We need the front half of an air thrust bearing, 120 a year, for the 40,000 rpm spindle of a wafer dicing saw. It fixes where the blade cuts, so the gaps must repeat from spindle to spindle.

The shaft is 31.97 mm thick and carries a collar 43 mm across and 4.97 mm thick, with 0.7 mm radii at its roots. The collar must run with 0.015 mm of air on each side. Behind it lies the fixed rear half, whose flat face is the datum.

Ahead of the datum the housing's bore is 46 mm. A flat nose cap with a 21 mm bore closes it at 13 mm. Air at 0.5 MPa enters from above through a 4 mm hole at 9 mm; spent air leaves below through a 3 mm hole at 2.5 mm.

Film pressure pushes the part forward with at most 0.5 x 649 mm² = 325 N. It must come out again, because the shaft leaves by the front.

Both gaps depend on one length, so I put that length into this part. A rim 5 mm long stands on the rear half's face; the 4.97 mm collar then has 0.03 mm to share between its two sides. The rim is ground to set this.

The ring is turned from bronze, with rim and thrust face cut in one chucking so that they stay parallel. The rim clears the collar by 0.2 mm all round. Outside it is 44.98 mm, which leaves a 0.5 mm channel in the housing, and six 2.5 mm holes let the spent air through to that channel and on to the vent.

Behind the face, a 2 mm groove cut in from the outside feeds 18 orifices of 0.4 mm. The 33.6 mm bore clears the radius at the collar's root.

The 8 mm body lies flat against the nose cap, which takes the 325 N. A sealant that lets go when warmed holds it in the bore.

The model, in CadQuery:

```python
"""Thrust ring. Lies behind the nose cap. Its rim stands on the fixed rear half, sets both gaps, and lets the spent air out all round.

Drawn along Y, with forward toward +Y and Z up. The datum, the rear half's face, lies at y = -29.
"""

import math
import cadquery as cq

NOSE_Y = -16

COLLAR_D, COLLAR_T, THRUST_D, THRUST_BORE, THRUST_T = 43, 5, 46, 33.6, 8
COLLAR_SPAN = (NOSE_Y - THRUST_T - COLLAR_T, NOSE_Y - THRUST_T)
BUSH_PLAY = 0.02
ORIFICE_D = 0.4
THRUST_TURNS = range(10, 360, 20)

r, bore, rim, (foot, face), back = (THRUST_D - BUSH_PLAY) / 2, THRUST_BORE / 2, COLLAR_D / 2 + 0.2, COLLAR_SPAN, NOSE_Y
feed = back - THRUST_T / 2
vent = (foot + face) / 2

ring = (
    cq.Workplane("XY")
    .polyline([(bore, back), (r, back), (r, face + 0.6), (r - 0.5, face), (r - 0.5, foot), (rim, foot), (rim, face), (bore, face)])
    .close()
    .revolve(360, (0, 0, 0), (0, 1, 0))
)

# Air from a deep groove round the piece reaches its face through a circle of orifices.
circle = (THRUST_BORE + COLLAR_D) / 4
groove = cq.Workplane("XZ", origin=(0, feed + 1, 0)).circle(THRUST_D / 2).circle(circle - 0.65).extrude(2)
orifices = (
    cq.Workplane("XZ", origin=(0, feed, 0))
    .polarArray(circle, THRUST_TURNS[0], 360, len(THRUST_TURNS))
    .circle(ORIFICE_D / 2)
    .extrude(feed - face)
)
ring = ring.cut(groove).cut(orifices)

for turn in THRUST_TURNS[2::3]:
    a = math.radians(turn)
    outward = cq.Plane(origin=(0, vent, 0), xDir=(0, 1, 0), normal=(math.cos(a), 0, math.sin(a)))
    ring = ring.cut(cq.Workplane(outward).circle(2.5 / 2).extrude(r))

result = ring
```
